Between the left side cover and the rear shell of our cleaning robot there is a slanted gap. Fill it with a dark, recessed panel. Coordinates are (y rearward, z up) in mm from the floor under the robot's middle; x is to the left.

The side cover's rear edge runs from (70, 297) to (200, 708). The shell's front edge runs through (124, 290), (177, 423), (230, 549), (268, 660) and (276, 730). Go at least 10 mm behind both edges. Follow the shell's outer skin, for which you get the surface, 10 mm further in.

Three steel faces with M5 threads look outward: at (116, 357) and (191, 545) with x = 274, and at (250, 669) with x = 250. They lie roughly 15 to 35 mm behind your visible face.

It carries nothing but a leaning hand, and is wiped with detergent. 2,000 a year.

The panel follows a doubly curved skin, and 2,000 a year pays for a mould, so it is injection moulded in black ABS. Colour in the plastic saves painting.

The wall is 3 mm. The outline is a leaning strip, 12 to 18 mm under the side cover's edge and about 14 mm behind the shell's, so neither long edge shows. The short edges at its foot and top lie open to view, but they are moulded and black right through.

The steel faces lie well behind the skin. Each screw therefore gets a cup that sinks from the visible face down to its seat. The cup is 17.5 mm across outside and 11.5 mm inside at the bottom, which leaves 1 mm round a 9.5 mm button head. Its 3 mm floor has a 5.5 mm hole and is clamped straight against the steel, so tightening doesn't bend the skin.

The cups widen outward and all point along x, so the part leaves a two-part mould without slides.

The part in CadQuery (millimetres):

```python
"""Left trim."""

import cadquery as cq

DRAFT = 0.02
BACK = ((255, -380, 390, 272, 326, 281), (325, -380, 403, 272, 323, 295), (465, -370, 394, 262, 314, 286), (590, -360, 382, 250, 304, 281), (670, -360, 368, 245, 298, 277), (730, -350, 348, 240, 294, 273), (820, -350, 325, 235, 290, 272), (940, -345, 311, 230, 284, 270), (1075, -340, 305, 225, 274, 264))
SLOT_TOP = 297
SHELL_EDGE = ((118, 250), (124, 290), (177, 423), (230, 549), (268, 660), (276, 730))  # (y, z) where the rear shell meets the trim
TRIM_IN, TRIM_SEATS, TRIM_SCREWS = 10, (274, 274, 250), ((116, 357), (191, 545), (250, 669))


def shifted(points, gap):
    """The corners of an open polygon whose edges have each moved to their right by a gap."""
    p = [cq.Vector(*q) for q in points]
    ways = [(b - a).normalized() for a, b in zip(p, p[1:])]
    normals = [cq.Vector(w.y, -w.x) for w in ways]
    out = []
    for k, q in enumerate(p):
        m, n = normals[max(k - 1, 0)], normals[min(k, len(normals) - 1)]
        det = m.x * n.y - m.y * n.x
        move = cq.Vector(n.y - m.y, m.x - n.x) * (gap / det) if abs(det) > 1e-9 else m * gap
        out.append((q.x + move.x, q.y + move.y))
    return out


def fair_curve(poles):
    """A cubic spline drawn by its control points, through its points at the knots."""
    end = len(poles) - 2
    knots = [0.0] * 4 + [k + 0.5 for k in range(1, end - 1)] + [float(end)] * 4
    points = [poles[0]]
    for i in range(4, len(poles)):
        d = poles[i - 3 : i + 1]
        for r in (1, 2, 3):
            d = [
                d[j] + (d[j + 1] - d[j]) * ((knots[i] - knots[i - 3 + r + j]) / (knots[i + 1 + j] - knots[i - 3 + r + j]))
                for j in range(len(d) - 1)
            ]
        points.append(d[0])
    points.append(poles[-1])
    tangents = [(poles[1] - poles[0]) * (3 / knots[4]), (poles[-1] - poles[-2]) * (3 / (end - knots[-5]))]
    return cq.Edge.makeSpline(points, tangents=tangents, parameters=knots[3:-3], scale=False)


def ring(half, z, inset=0.0):
    """A fair closed curve inside a symmetric polygon, of which half is the left side (+x) from front to rear."""
    corners = shifted([(0, half[0][1]), *half, (0, half[-1][1])], -inset)
    return cq.Wire.assembleEdges([fair_curve([cq.Vector(s * x, y, z) for x, y in corners[::s]]) for s in (1, -1)])


def plan(nose, tail, front, middle, rear):
    """The left half (+x) of the polygon that holds one of the robot's level sections."""
    k = min((tail - nose) / 700, 1)
    return ((0.36 * front, nose), (0.72 * front, nose + 27 * k), (front - 8 * k, nose + 72 * k), (front + 0.35 * (middle - front), nose + 150 * k), (middle - 3, nose + 0.4 * min(tail - nose, 760)),
            (middle + 2, nose + 0.6 * min(tail - nose, 760)), (rear + 0.75 * (middle - rear), tail - 180 * k), (rear, tail - 75 * k), (0.62 * rear, tail - 12 * k), (0.22 * rear, tail))


def even(rows):
    """Rows at even steps, on curves that pass through the given ones and never overshoot them."""
    rates = [[(v - u) / (b[0] - a[0]) for u, v in zip(a, b)] for a, b in zip(rows, rows[1:])]
    slopes = [rates[0], *([2 * p * q / (p + q) if p * q > 0 else 0 for p, q in zip(a, b)] for a, b in zip(rates, rates[1:])), rates[-1]]
    out, steps = [], len(rows) + 2
    for i in range(steps + 1):
        z = rows[0][0] + (rows[-1][0] - rows[0][0]) * i / steps
        k = max(j for j, row in enumerate(rows[:-1]) if row[0] <= z)
        h = rows[k + 1][0] - rows[k][0]
        t = (z - rows[k][0]) / h
        out.append([(1 + 2 * t) * (1 - t) ** 2 * a + t * (1 - t) ** 2 * h * p + t * t * (3 - 2 * t) * b + t * t * (t - 1) * h * q for a, b, p, q in zip(rows[k], rows[k + 1], slopes[k], slopes[k + 1])])
    return out


def hull(rows, inset=0.0):
    """The smooth body through rows, or the one that lies inset within it."""
    return cq.Workplane(obj=cq.Solid.makeLoft([ring(plan(*row[1:]), row[0], inset) for row in even(rows)]))


def cone(at, a, b, d, slope=DRAFT):
    """A drafted pin along x, d across at a, that grows toward b."""
    return cq.Solid.makeCone(d / 2, d / 2 + slope * (b - a), b - a, cq.Vector(a, *at), cq.Vector(1, 0, 0))


def trim_cups(inset):
    return cq.Compound.makeCompound(
        [cone(p, seat + inset, 330 + 2 * inset, 17.5 - 2 * inset) for p, seat in zip(TRIM_SCREWS, TRIM_SEATS)]
    )


def make_left_trim():
    rear = [(y + 14, z) for y, z in SHELL_EDGE[1:-1]]
    side = (
        cq.Workplane("YZ", origin=(200, 0, 0))
        .polyline([(52, SLOT_TOP + 2), (143, SLOT_TOP + 2), *rear[1:], (286, 708), (188, 708)])
        .close()
        .extrude(200)
    )
    room = hull(BACK, TRIM_IN + 3).cut(trim_cups(0))
    screws = cq.Workplane("YZ", origin=(240, 0, 0)).pushPoints(TRIM_SCREWS).circle(5.5 / 2).extrude(60)
    return hull(BACK, TRIM_IN).intersect(side).cut(room).cut(trim_cups(3)).cut(screws)


result = make_left_trim()
```
